A camera head of about 25 kg stands on a hollow, four-sided pedestal on our firefighting robot. I need the plate that closes the pedestal's bottom and bolts it down.

Datum: the pedestal's centre, x left, y rearward. The four stainless 304 walls lean inward; their inner faces are 228 mm apart at the bottom and close by 0.8 mm over the first 6 mm. They are welded to this plate. Underneath, a bridge has M6 threads at (±78, 0) and (0, ±78), with 1.5 mm of cover sheet between. The sheet has holes for the screws and a window of 34 × 120 mm round (−40, 0); elsewhere it is closed, and the walls stand on it.

Three cable sockets, 22 mm across, stand up from the bridge at x −40, y −32, 0 and 32, with a 9 mm drain at (−40, 52). They must stay reachable. A gas sensor stands inside on two feet, with M4 screws at (24, ±38).

Allow 2 g sideways, with the head's centre 360 mm up. Spray gets in through louvres and must run out. 60 per year.

A flat plate is enough, since the walls give the pedestal its stiffness. It is 304, like the walls it is welded to, laser-cut and tapped, and painted with them.

At 2 g the head pulls with 177 N m, so the screw on the lifted side takes 177 / 0.156 = 1.1 kN. The wall is 35 mm further out. That bends a strip some 70 mm wide with 40 N m, and at 6 mm thick the stress beside the screw's hole is about 106 MPa. The same thickness gives the sensor's M4 screws a full thread.

The plate is 227.2 mm square, the distance between the leaning walls at its upper face. Its corners are cut off by 4 mm. This keeps the plate clear of the walls' folds, which have an inside radius of 3 mm, and the weld to the walls fills the small gap that is left. A larger cut wouldn't drain the pedestal: the cover sheet shuts the openings from below, so at 14 mm each would hold some 0.6 ml of water, up to 6 mm deep. The water runs through the window to the bridge's drain.

One window of 34 × 120 mm, with 12 mm corners, leaves all three sockets and the drain open. The bolt holes are 7 mm, which gives the welded pedestal some room to find its threads.

The model, in build123d:

```python
"""Pedestal foot."""

from math import cos, radians, sin, tan
from build123d import *

FRAME_T = 6
SKIN = 1.5
GREY_Z = 513.5
PEDESTAL = (228, 204)
PEDESTAL_Z = (GREY_Z + SKIN, 695)
PEDESTAL_PCD = 156
PEDESTAL_FLOOR = PEDESTAL_Z[0] + FRAME_T
HEAD_SOCKETS = {"head": (-40, -32), "network": (-40, 0), "gas": (-40, 32)}
HEAD_WINDOW = (34, 120)
GAS_MODULE = (64, 34, 70)
GAS_AT = (24, 0)
MIDDLE = [(0, 0)]


def polar(r, angle):
    return r * cos(radians(angle)), r * sin(radians(angle))


def bolt_circle(d, count, start=0):
    return [polar(d / 2, start + 360 * k / count) for k in range(count)]


def corners(w, h):
    return [(a * w / 2, b * h / 2) for a, b in ((-1, -1), (1, -1), (1, 1), (-1, 1))]


def shifted(points, by, turn=0):
    return [tuple(Vector(p).rotate(Axis.Z, turn) + Vector(by))[:2] for p in points]


def outline(points):
    """A face through corners (x, y); a third number rounds the corner, or chamfers it if negative."""
    spots, ends, edges = [Vector(p[:2]) for p in points], [], []
    for k, (p, here) in enumerate(zip(points, spots)):
        back, on = (spots[k - 1] - here).normalized(), (spots[(k + 1) % len(spots)] - here).normalized()
        size = p[2] if len(p) > 2 else 0
        cut = size / tan(radians(back.get_angle(on) / 2)) if size > 0 else -size
        ends.append((here + back * cut, here + on * cut, size, -back))
    for (a, b, size, way), following in zip(ends, ends[1:] + ends[:1]):
        if size:
            edges.append(Edge.make_tangent_arc(a, way, b) if size > 0 else Edge.make_line(a, b))
        if (following[0] - b).length > 1e-6:
            edges.append(Edge.make_line(b, following[0]))
    return Face(Wire(edges))


def pad(face, z0, z1, on=Plane.XY, mode=Mode.ADD):
    """Extrudes a face, or a list of corners, from z0 to z1 above a plane."""
    face = outline(face) if isinstance(face, list) else face
    extrude(face.moved(on.offset(z0).location), amount=z1 - z0, dir=on.z_dir, mode=mode)


def block(w, h, z0, z1, r=0, at=MIDDLE, on=Plane.XY, mode=Mode.ADD):
    for place in at:
        pad([(*p, r) for p in shifted(corners(w, h), place)], z0, z1, on, mode)


def boss(d, z0, z1, at=MIDDLE, on=Plane.XY, mode=Mode.ADD):
    with Locations(*[on.location * Pos(x, y, (z0 + z1) / 2) for x, y in at]):
        Cylinder(d / 2, abs(z1 - z0), mode=mode)


def drill(d, z0, z1, at=MIDDLE, on=Plane.XY):
    boss(d, z0, z1, at, on, Mode.SUBTRACT)


def unit_feet(size):
    return [(s * (size[0] / 2 + 6), 0) for s in (-1, 1)]


def head_window(z0, z1, y=0):  # over the head's sockets
    block(*HEAD_WINDOW, z0, z1, 12, shifted([HEAD_SOCKETS["network"]], (0, y)), mode=Mode.SUBTRACT)


def pedestal_half(z):
    (foot, top), (z0, z1) = PEDESTAL, PEDESTAL_Z
    return (foot + (top - foot) * (z - z0) / (z1 - z0)) / 2


side = 2 * pedestal_half(PEDESTAL_FLOOR)
with BuildPart() as foot:
    block(side, side, 0, FRAME_T, -4)  # the cut corners clear the walls' folds, and the weld fills them
    head_window(0, FRAME_T)
    drill(7, 0, FRAME_T, bolt_circle(PEDESTAL_PCD, 4))
    drill(4, 0, FRAME_T, shifted(unit_feet(GAS_MODULE), GAS_AT, 90))

result = foot.part
```
